Spur trains in a robot's wrist carry motion from shaft to shaft. This gear sits between two others, only passes the motion on, and turns freely on its pin.

- Need: three a robot, 1,200 a year.
- Neighbours: a 40-tooth gear on an axis 100 mm away, and on the other side another like it or a 30-tooth pinion at 87.5 mm. All are module 2.5, 20°.
- Axial places: the neighbours' teeth run from z = 0 to 15. Fixed parts begin at −1.5, the next train at 20.
- Bearing: one deep-groove ball bearing, 15 × 35 × 11, its inner ring held on the pin from z = 4 to 15. The gear must not walk off it.
- Tooth force: up to 1.15 kN, in both directions of turning.
- Running: oil bath, up to 3,050 rpm.

Both centre distances ask for 40 teeth: 2 × 100 / 2.5 − 40, and 2 × 87.5 / 2.5 − 30. The gear is 105 mm over the tips and 15 mm wide, like its neighbours.

Each tooth is loaded on one flank by the driver and on the other by the driven gear, so its root bends both ways every turn. 1.15 kN gives about 1,150 / (15 × 2.5 × 0.39) = 79 MPa, low for case-hardened 16MnCr5. The hard case is there for the flanks.

The bearing takes 11 of the 15 mm. The other 4 mm are a lip with a 30 mm hole: it stops the outer ring and stays clear of the inner one. The seat is 34.98 mm, a press fit of 0.02 mm, so friction holds the gear the other way and no clip is needed.

The gear carries no torque to its pin, so it has no hub or keyway. It is turned, hobbed, hardened and ground in the bore; a gear maker grinds the flanks.

The model, in FreeCAD:

```python
"""Idler gear."""

import math
import FreeCAD as App
import Part
from FreeCAD import Vector

LEAD_IN = 0.5
SNUG = 0.02  # grip of a bearing ring that turns
MODULE, BACKLASH = 2.5, 0.06  # the backlash comes off each gear of a pair
SIDE_TEETH = 40
SIDE_WIDTH = 15
IDLER_BEARING_OUTSIDE, IDLER_BEARING_WIDTH = 35, 11  # 6202


def polar(radius, degrees):
    return radius * math.cos(math.radians(degrees)), radius * math.sin(math.radians(degrees))


def tip_size(teeth):
    return MODULE * (teeth + 2)


def half_gap(radius, module, teeth, backlash):
    """Half the angle between two 20 degree involute teeth, at a radius."""
    pitch, pressure = module * teeth / 2, math.radians(20)
    here = math.acos(min(pitch * math.cos(pressure) / radius, 1))
    return math.degrees(math.pi / 2 / teeth + backlash / 2 / pitch - math.tan(pressure) + pressure + math.tan(here) - here)


def tooth_gap(module, teeth, backlash=BACKLASH):
    """One flank of a gap that lies about +x: root, middle, and a point past the tip."""
    pitch = module * teeth / 2
    return [polar(radius, half_gap(radius, module, teeth, backlash)) for radius in (pitch - 1.25 * module, pitch, pitch + 1.2 * module)]


def gap_outline(points):
    left, right = ([Vector(u, side * v, 0) for u, v in points] for side in (1, -1))
    return Part.Face(Part.Wire([
        Part.Arc(*left).toShape(),
        Part.LineSegment(left[2], right[2]).toShape(),
        Part.Arc(*right[::-1]).toShape(),
        Part.LineSegment(right[0], left[0]).toShape(),
    ]))


IDLER_LIP = SIDE_WIDTH - IDLER_BEARING_WIDTH
tip = tip_size(SIDE_TEETH) / 2
bore = 30 / 2
seat = (IDLER_BEARING_OUTSIDE - SNUG) / 2

# The closed profile (radius, z), with a lead-in on every square outside corner
profile = [
    (bore + LEAD_IN, 0),
    (tip - LEAD_IN, 0),
    (tip, LEAD_IN),
    (tip, SIDE_WIDTH - LEAD_IN),
    (tip - LEAD_IN, SIDE_WIDTH),
    (seat + LEAD_IN, SIDE_WIDTH),
    (seat, SIDE_WIDTH - LEAD_IN),
    (seat, IDLER_LIP),
    (bore + LEAD_IN, IDLER_LIP),
    (bore, IDLER_LIP - LEAD_IN),
    (bore, LEAD_IN),
]
points = [Vector(r, 0, z) for r, z in profile]
blank = Part.Face(Part.makePolygon(points + points[:1])).revolve(Vector(0, 0, 0), Vector(0, 0, 1), 360)
# Half a pitch round, so that the seam falls in a tooth gap
blank.rotate(Vector(0, 0, 0), Vector(0, 0, 1), 180 / SIDE_TEETH)

gap = gap_outline(tooth_gap(MODULE, SIDE_TEETH)).extrude(Vector(0, 0, SIDE_WIDTH))
gaps = [gap.rotated(Vector(0, 0, 0), Vector(0, 0, 1), (k + 0.5) * 360 / SIDE_TEETH) for k in range(SIDE_TEETH)]

result = blank.cut(gaps)
Part.show(result)
```
